Two small solenoid valves lie side by side in a plastic housing, and one part has to keep both down in their cradles. From the midpoint between them, their coils are centred at ±20 mm and are 13 mm wide; a foam pad of 12 x 8 x 3 mm lies on each. Two screw bosses for 2.9 mm screws stand at ±8.5 mm, their tops 2 mm above the coils, so that the foam is squeezed by a third. Allow 5 N of lift at each pad; 20,000 a year, indoors.

A flat strip across both bosses does the job, because the bosses already set the foam's squeeze. It is 53 mm long, so it ends level with the coils' outer sides, and 8 mm wide like the foam.

Each end is a cantilever of 20 − 8.5 = 11.5 mm from screw to pad. Five newtons bend it with 58 N mm at the screw hole, where 4.8 mm of width is left. In 1 mm steel that is 58/0.8 = 72 MPa, well below what galvanised DX51D yields at. The zinc is protection enough indoors.

One stroke of a compound die pierces the two 3.2 mm holes and blanks the outline with 1.5 mm corners. Tumbling then takes off the burrs, which would otherwise cut the foam.

The model, in CadQuery:

```python
"""Valve plate."""

import cadquery as cq

BARB_L = 5.5
CLEAR_D = 3.2
HUB = 3
STUB_TUBE = 2 * BARB_L + 1
VALVE_HEAD, VALVE_COIL = 10, (13, 18, 15)
VALVE_OFF = HUB + STUB_TUBE + VALVE_HEAD / 2
PLATE_W = 8
PLATE_R = 1.5
PLATE_T = 1
PLATE_SCREWS = 17
PLATE_L = 2 * VALVE_OFF + VALVE_COIL[0]

result = (
    cq.Workplane("XY")
    .box(PLATE_L, PLATE_W, PLATE_T, centered=(True, True, False))
    .edges("|Z")
    .fillet(PLATE_R)
    .faces(">Z")
    .workplane(origin=(0, 0, PLATE_T))
    .rarray(PLATE_SCREWS, 1, 2, 1)
    .hole(CLEAR_D)
)
```
